- Job: the wrap of a dog's cushion; it closes round the pad's front, top, back and underside.
- Pad: foam, 765 mm wide, 562 mm deep and 50 mm high, with its long edges rounded to 12 mm.
- Separate end panels are sewn on at the left and right, 766 mm apart.
- A coil zip with a 4 mm chain runs the full width at mid-height of the back, where a 50 mm high rail keeps it from the dog.
- The cushion lies on a crate floor of 770 x 570 mm between upright walls.
- It goes in and out through the front doorway, 670 mm wide and 502 mm high above a 50 mm rail.
- Load: a 20 kg dog that turns, digs and has accidents. Liquid must not reach the foam.
- Taken off and washed often.
- One per cabinet, 10,000 a year.

Every seam is a place where urine can get through, so the wrap is a single rectangle with no seam on top or in front. Its two ends meet at the zip in the back, leaving a 4 mm slot for the chain.

The cloth is 0.5 mm polyester with a waterproof backing, which lets no liquid through and can be washed. The end seams and the zip are not sealed. Needle holes and a plain coil zip let liquid through, along about 2.4 m of seam and 0.77 m of zip, so the cover alone would not keep the foam dry. The pad's designer is therefore asked for a liner of 0.2 mm TPU film round the foam, welded shut on all sides, to stop what gets past the cover. It stays on the pad and is wiped clean when the cover is washed. Its two layers add 0.4 mm to the pad, which the soft foam takes up, so the wrap needs no extra room. The pad as drawn still lacks this liner, so the foam is not yet kept dry, and no cushion should be made without it. The whole cushion must still be tested with liquid. Cut flat, the piece is about 1,200 x 766 mm before seam allowances, a plain shape to die-cut in stacks.

Round the pad it measures 563 mm deep and 51 mm high. That leaves 7 mm in the depth of the crate and 4 mm in its width, so the cushion covers the floor but still lifts off it for washing. The doorway is 96 mm narrower than the cushion, which must be tilted or bent to pass: with one end raised by 35° it takes up 657 mm of the doorway's width and 481 mm of its height.

The model, in CadQuery:

```python
"""Cushion cover. One rectangle, wrapped round the pad; its ends meet at the zip."""

import cadquery as cq

WIDTH = 800
DEPTH = 600
BOARD = 15
INNER_W, INNER_D = WIDTH - 2 * BOARD, DEPTH - 2 * BOARD
CUSHION_W, CUSHION_D, CUSHION_H = INNER_W - 4, INNER_D - 8, 50  # the wrap's length, and the pad's depth and height
CUSHION_R = 12
CLOTH = 0.5
ZIP_CHAIN = 4

pad = cq.Workplane("XY").box(CUSHION_W, CUSHION_D, CUSHION_H).edges("|X").fillet(CUSHION_R)
zip_gap = cq.Workplane("XY", origin=(0, CUSHION_D / 2, 0)).box(CUSHION_W, ZIP_CHAIN, ZIP_CHAIN)

result = (  # smooth, without its weave and its overlocked seams
    cq.Workplane("XY")
    .box(CUSHION_W, CUSHION_D + 2 * CLOTH, CUSHION_H + 2 * CLOTH)
    .edges("|X")
    .fillet(CUSHION_R + CLOTH)
    .cut(pad)
    .cut(zip_gap)
)
```
